This plate closes the underside of a spraying drone's body and carries its arms, legs and tank. Datum: body centre, nose toward -y, in mm.

- Arm clamps on the four 45 degree lines: M4 bolts at radii 144 and 220, 22.5 to each side.
- M4 body spacers: (±133, ±80), (±133, ±100), (±78, ±140). The leg sockets share the first eight and add (±152, ±80), (±152, ±100).
- Tank hangers: M5 at (±151, ±62).
- Circuit board: M3 at (±17, ±44), (110, ±15). Hose manifold: M3 at (±14, -157).
- Wall tabs, 20 x 1.5: along y at (±142, ±46), along x at (±46, ±150).
- Battery socket, 18 x 38, at (94, 0). Grommets for 16 mm holes at (±105, -48).
- Loads: 157 N up at 650 mm radius on each arm; 16 kg on the hangers; 3 g landings. A second plate 45 mm above shares them.
- Rain and pesticide; hands and leads touch the underside.
- 300 a year.

Everything here is a flat pattern of holes, so I laser-cut it from 6061-T6 sheet and anodise it all over against spray. No tool is needed, and a hole can move without cost.

The sheet is 2 mm. Bending stress goes with the inverse square of thickness, so 1.5 mm would raise it by (2 / 1.5)² = 1.8 times around the hangers and leg sockets, where the landing load enters.

Screw holes are 3.4, 4.5 and 5.5 mm for M3, M4 and M5. The wall slots are 1.7 mm wide, 0.2 more than the tabs, and their round ends lie beyond the tab's 20 mm, so square tab corners go in. The battery socket gets 0.3 mm all round. A tab 52 mm wide reaches out to y = -174 and backs the manifold.

A 0.3 mm chamfer breaks the lower edges of rim, slots and lead openings, where hands and leads would meet a sharp cut.

The part in CadQuery (millimetres):

```python
"""Bottom plate."""

import math
import cadquery as cq


def sin(degrees):
    return math.sin(math.radians(degrees))


def cos(degrees):
    return math.cos(math.radians(degrees))


def four(x, y):
    return [(x, y), (-x, y), (-x, -y), (x, -y)]


def flip(point):
    return (-point[0], *point[1:])


def both_sides(half):
    """An outline from its right half."""
    return [*half, *(flip(p) for p in half[::-1] if p[0])]


CLEAR = {3: 3.4, 4: 4.5, 5: 5.5}  # clearance holes, ISO 273 medium
ARM_ANGLES = [45, 135, 225, 315]
BOTTOM_T = 2
PLATE_T = 1.5
PLATE_QUARTER = [(52, 162), (118, 168), (152, 187), (185, 156), (160, 0)]
PLATE_CORNER, RIM_BREAK = 8, 0.3  # hands and leads meet the bottom plate's lower edges
NOSE_TAB = (52, 174)  # width, reach
WALL_X = 142
WALL_Y = 150
TAB_W = 20
TAB_AT = 46
TAB_PLAY = 0.2
CLAMP_RS = (144, 220)
CLAMP_BOLT = 22.5
END_SPACER = (78, 140)
GROMMET_AT, GROMMET_HOLE = (105, -48), 16
INLET_X = 94
INLET_BODY = (18, 38, 28)
TAB_HOLE = (110, 15)
BOARD_HOLE = (17, 44)
MANIFOLD_SCREW = (14, -157)
SOCKET_Y = 90
SOCKET_XS = (133, 152)
SOCKET_SCREW = 10
HANGER = (151, 62)
CLAMP_BOLTS = [(r * cos(a) - y * sin(a), r * sin(a) + y * cos(a)) for a in ARM_ANGLES for r in CLAMP_RS for y in (-CLAMP_BOLT, CLAMP_BOLT)]
SOCKET_SCREWS = [[p for y in (SOCKET_Y - SOCKET_SCREW, SOCKET_Y + SOCKET_SCREW) for p in four(x, y)] for x in SOCKET_XS]
SPACERS = [*SOCKET_SCREWS[0], *four(*END_SPACER)]
BOARD_HOLES = [*four(*BOARD_HOLE), TAB_HOLE, (TAB_HOLE[0], -TAB_HOLE[1])]
MANIFOLD_SCREWS = [MANIFOLD_SCREW, flip(MANIFOLD_SCREW)]
BOTTOM_HOLES = {CLEAR[3]: [*BOARD_HOLES, *MANIFOLD_SCREWS], CLEAR[4]: [*CLAMP_BOLTS, *SPACERS, *SOCKET_SCREWS[1]], CLEAR[5]: four(*HANGER)}

nose = [(NOSE_TAB[0] / 2, -NOSE_TAB[1]), (NOSE_TAB[0] / 2, -PLATE_QUARTER[0][1])]
outline = both_sides([*nose, *((x, -y) for x, y in PLATE_QUARTER[:-1]), *PLATE_QUARTER[::-1]])
slot_w = PLATE_T + TAB_PLAY

inlet = (
    cq.Workplane("XY")
    .box(INLET_BODY[0] + 0.6, INLET_BODY[1] + 0.6, BOTTOM_T, centered=(True, True, False))
    .edges("|Z")
    .fillet(4.3)
    .translate((INLET_X, 0, 0))
)

plate = (
    cq.Workplane("XY")
    .polyline(outline)
    .close()
    .extrude(BOTTOM_T)
    .edges("|Z")
    .fillet(PLATE_CORNER - 3)
    .cut(cq.Workplane("XY").pushPoints(four(WALL_X, TAB_AT)).slot2D(TAB_W + slot_w, slot_w, 90).extrude(BOTTOM_T))
    .cut(cq.Workplane("XY").pushPoints(four(TAB_AT, WALL_Y)).slot2D(TAB_W + slot_w, slot_w).extrude(BOTTOM_T))
    .cut(cq.Workplane("XY").pushPoints([GROMMET_AT, flip(GROMMET_AT)]).circle(GROMMET_HOLE / 2).extrude(BOTTOM_T))
    .cut(inlet)
    .faces("<Z")
    .edges()
    .chamfer(RIM_BREAK)
)
for d, places in BOTTOM_HOLES.items():
    plate = plate.cut(cq.Workplane("XY").pushPoints(places).circle(d / 2).extrude(BOTTOM_T))

result = plate
```
